Each panel of the drone's V-tail hangs on a 5 mm carbon tube. I want a frame that takes both tubes where they enter the hull. x is from the centre plane, y from the nose, z from the ground.

The frame has y = 871 to 874. Inside, the foam hull is 120 mm wide there and reaches from z = 64 to 183. The tubes cross the frame's middle at x = ±38.7, z = 151, rising outward at 35° and swept 26° aft. They go on to a brace 16 mm ahead. In the worst gust each tube pushes with 77 N, up and inward, square to its panel.

Foam behind the tail seats fills the upper corners: its inner face runs from (54, 144) to (38, 167), then outward at 35°. Three motor leads pass near z = 86, and two servo leads at x = ±12, z = 158. We build 3,000 aircraft a year.

The tubes need a hard edge to bear on, as foam would dent at 77 N on a 5 mm tube. Plywood of 3 mm, laser-cut, gives that in one flat piece glued round its rim.

The upward part of each push is 63 N. It bears on the wood above the tube, which reaches up to the hull's back. A 14 mm deep beam at z = 137 to 151 ties both sides together.

The tubes pass aslant, so a round hole won't do. Each has a slot 5.2 mm wide, lengthened for the 26° sweep, that runs out into the cut-away for the seat's foam.

Below the beam the former is only a 6.8 mm ring, open for the motor's leads. Above it, a 48 mm wide window passes the servo leads.

The model, in OpenSCAD:

```openscad
// Tail former, drawn flat: x is the brief's x, y its z, and z runs forward from the rear face, at the brief's y = 874.

$fn = 96;
ARC_STEPS = 16;  // facets in each arc of the outline

PLY = 3;
GLUE = 0.1;  // bond line
// station, half width, belly, back, exponent below, exponent above
FUSELAGE = [
    [64, 64, 7, 135, 2, 2],
    [110, 75, 3, 152, 2.2, 2.8],
    [170, 80, 2, 164, 2.3, 3.2],
    [250, 81, 2, 177, 2.3, 3.9],
    [320, 82, 2, 190, 2.3, 4.5],
    [390, 82, 2, 198, 2.3, 7],
    [560, 81, 4, 198, 2.3, 5],
    [690, 77, 18, 193, 2.3, 4.2],
    [800, 70, 42, 187, 2.4, 3.6],
    [900, 62, 66, 188, 2.5, 2.6],
    [980, 51, 82, 191, 2.7, 2.4],
    [1045, 35, 93, 189, 3, 2.3]
];
WALL = 4.25;
TAIL_Z = 124;
TAIL_ANGLE = 35;
TAIL_SWEEP = 26;
TAIL_ROOT = [[63, 851], [53, 968]];  // the seat, at the leading edge and at the hinge
TAIL_SPAR_D = 5;
TAIL_SPAR_BACK = 28;
TAIL_PAD = 5;
TAIL_PAD_Z = 144;
TAIL_PAD_TOP = 13;
FORMER_YS = [420, 567, 871];
FORMER_RING = 7;
TAIL_BEAM = [137, 151];
TAIL_WINDOW = 24;

function rate(rows, k, c) = (rows[k + 1][c] - rows[k][c]) / (rows[k + 1][0] - rows[k][0]);

function slope(rows, k, c) =
    k == 0 ? rate(rows, 0, c) :
    k == len(rows) - 1 ? rate(rows, k - 1, c) :
    let (p = rate(rows, k - 1, c), q = rate(rows, k, c))
    p * q > 0 ? 2 * p * q / (p + q) : 0;

// The row at that station, on curves that pass through the given rows and never overshoot them.
function between(rows, at) =
    let (
        k = min(max(len([for (r = rows) if (r[0] <= at) 1]) - 1, 0), len(rows) - 2),
        h = rows[k + 1][0] - rows[k][0],
        t = (at - rows[k][0]) / h
    )
    [for (c = [0 : len(rows[0]) - 1])
        (1 + 2 * t) * pow(1 - t, 2) * rows[k][c]
        + t * pow(1 - t, 2) * h * slope(rows, k, c)
        + t * t * (3 - 2 * t) * rows[k + 1][c]
        + t * t * (t - 1) * h * slope(rows, k + 1, c)];

// The left half of the outline at y, from belly to back, as [x, z].
function hull_points(y, inset = 0) =
    let (
        row = between(FUSELAGE, y),
        half = row[1],
        belly = row[2],
        high = (row[3] - belly) / 2
    )
    [for (k = [0 : 16])
        let (
            turn = 180 * (k / 16 - 0.5),
            n = turn < 0 ? row[4] : row[5],
            across = abs(cos(turn)),
            up = sin(turn),
            r = pow(pow(across, n) + pow(abs(up), n), -1 / n),
            normal = [pow(across, n - 1) / half, sign(up) * pow(abs(up), n - 1) / high]
        )
        [half * r * across, belly + high + high * r * up] - inset * normal / norm(normal)];

// Points on the arc from a through b to c, without c itself.
function arc(a, b, c) =
    let (
        u = b - a,
        v = c - a,
        w = c - b,
        centre = a + [v[1] * (u * u) - u[1] * (v * v), u[0] * (v * v) - v[0] * (u * u)] / (2 * cross(u, v)),
        sweep = 2 * atan2(cross(u, w), u * w),
        s = a - centre
    )
    [for (i = [0 : ARC_STEPS - 1])
        let (t = sweep * i / ARC_STEPS)
        centre + [s[0] * cos(t) - s[1] * sin(t), s[0] * sin(t) + s[1] * cos(t)]];

// On the seat, so far behind the leading edge.
function tail_root_point(back) =
    TAIL_ROOT[0] + (TAIL_ROOT[1] - TAIL_ROOT[0]) * back / (TAIL_ROOT[1][1] - TAIL_ROOT[0][1]);

// A rectangle between those limits.
module panel(xs, ys) {
    translate([xs[0], ys[0]])
        square([xs[1] - xs[0], ys[1] - ys[0]]);
}

// The whole outline at y, made of arcs, for the laser.
module hull_outline(y, inset) {
    side = hull_points(y, inset);
    points = concat(side, [for (k = [len(side) - 2 : -1 : 0]) [-side[k][0], side[k][1]]]);
    polygon([for (k = [0 : 2 : len(points) - 3]) each arc(points[k], points[k + 1], points[k + 2])]);
}

module former_opening(y, zs, half = 100) {
    intersection() {
        hull_outline(y, WALL + FORMER_RING);
        panel([-half, half], zs);
    }
}

// Where the two tail spars pass, aslant, through a former whose front face lies at y.
module spar_slots(y, out = 0) {
    root = tail_root_point(TAIL_SPAR_BACK);
    half = TAIL_SPAR_D / 2 + GLUE;
    inner = root[0] + (y - root[1]) / tan(TAIL_SWEEP) - half / sin(TAIL_SWEEP);
    outer = root[0] + (y + PLY - root[1]) / tan(TAIL_SWEEP) + half / sin(TAIL_SWEEP);
    for (turn = [TAIL_ANGLE, 180 - TAIL_ANGLE])
        translate([0, TAIL_Z])
            rotate(turn)
                offset(r = 1) offset(delta = -1)
                    panel([inner, outer + out], [-half, half]);
}

y = FORMER_YS[2] + PLY;
pad = tail_root_point(y - TAIL_ROOT[0][1])[0] - TAIL_PAD - GLUE;

// clears the foam behind the tail's seats
module bite() {
    for (side = [0, 1])
        mirror([side, 0])
            intersection() {
                translate([0, TAIL_Z])
                    rotate(TAIL_ANGLE)
                        panel([pad, 120], [-60, TAIL_PAD_TOP + GLUE]);
                panel([0, 100], [TAIL_PAD_Z - GLUE, 230]);
            }
}

linear_extrude(PLY)
    difference() {
        hull_outline(y, WALL + 2 * GLUE);
        former_opening(y, [0, TAIL_BEAM[0]]);
        former_opening(y, [TAIL_BEAM[1], 230], TAIL_WINDOW);
        bite();
        spar_slots(FORMER_YS[2], 5);
    }
```
